The welded bed of a CNC router stands on legs. This one serves in the middle and at the rear; 1200 are needed a year.

- It joins the underside of a 120 mm wide side member, 602 mm above the floor, to a foot plate whose top is at 130 mm. It stands centrally under the member.
- The levelling foot's M20 stem stands 35 mm outward of the leg's axis and can rise 30 mm above the plate, into the leg.
- Ties of 80 x 80 mm meet its faces, centred 80 mm above the plate. Those that run lengthwise lie 20 mm outward of its axis.
- On one leg, an 80 x 80 mm vacuum tube ends against a face, centred 200 mm above the plate and 20 mm outward of the leg's axis. The leg has to close it.
- Load: 7.5 kN upright, when half the loaded machine rests on one foot, and 1.4 kN along the bed, when the gantry runs into its stops.
- All joints are welded, and the bed is painted afterwards.

The leg has to be hollow, because the foot's stem rises into it. The stem's outer side lies 35 + 10 = 45 mm from the axis. A 100 mm tube with a 6 mm wall has only 44 mm inside, so I take 120 x 120 x 6, which has 54. It is also as wide as the side member, so the faces line up. The member's lower corners are rounded to 12 mm, though: along them the leg's walls stand 2 mm clear at their inner side and 12 mm at their outer side, and the weld has to fill that groove.

Strength is no issue. The section of about 2700 mm² carries 7.5 kN at 3 MPa, and the foot's offset adds 7500 x 35 / 99,000 = 3 MPa of bending. The push along the bed is held at the floor, 602 mm below the leg's top, and adds at most 1400 x 602 / 99,000 = 9 MPa.

The material is S235 box tube, which welds readily to the rest of the bed. The length is 602 - 130 = 472 mm, with two square saw cuts. There are no holes, so the plain wall closes the vacuum tube, and the same piece fits all four places. Only the tube's outer wall lies over the leg's rounded corner, with a gap of 1 mm at its inner side and 9 mm at its outer side, which the weld has to fill airtight.

CAD program (CadQuery, mm):

```python
"""Leg."""

import cadquery as cq

TABLE_Z = 830
PLATE_T = 25
TABLE_LAND_RISE = 3
TABLE_SEAT = TABLE_Z - PLATE_T
BED_TOP = TABLE_SEAT - TABLE_LAND_RISE
SIDE_H = 200
LEG = 120
LEG_WALL = 6
LEG_Z = 130
TUBE_CORNER = 1.5


def box_tube(width, height, wall, length):
    outer = (
        cq.Workplane("XY")
        .rect(width, height)
        .extrude(length)
        .edges("|Z")
        .fillet(TUBE_CORNER * wall)
    )
    inner = (
        cq.Workplane("XY")
        .rect(width - 2 * wall, height - 2 * wall)
        .extrude(length)
        .edges("|Z")
        .fillet((TUBE_CORNER - 1) * wall)
    )
    return outer.cut(inner)


result = box_tube(LEG, LEG, LEG_WALL, BED_TOP - SIDE_H - LEG_Z)
```
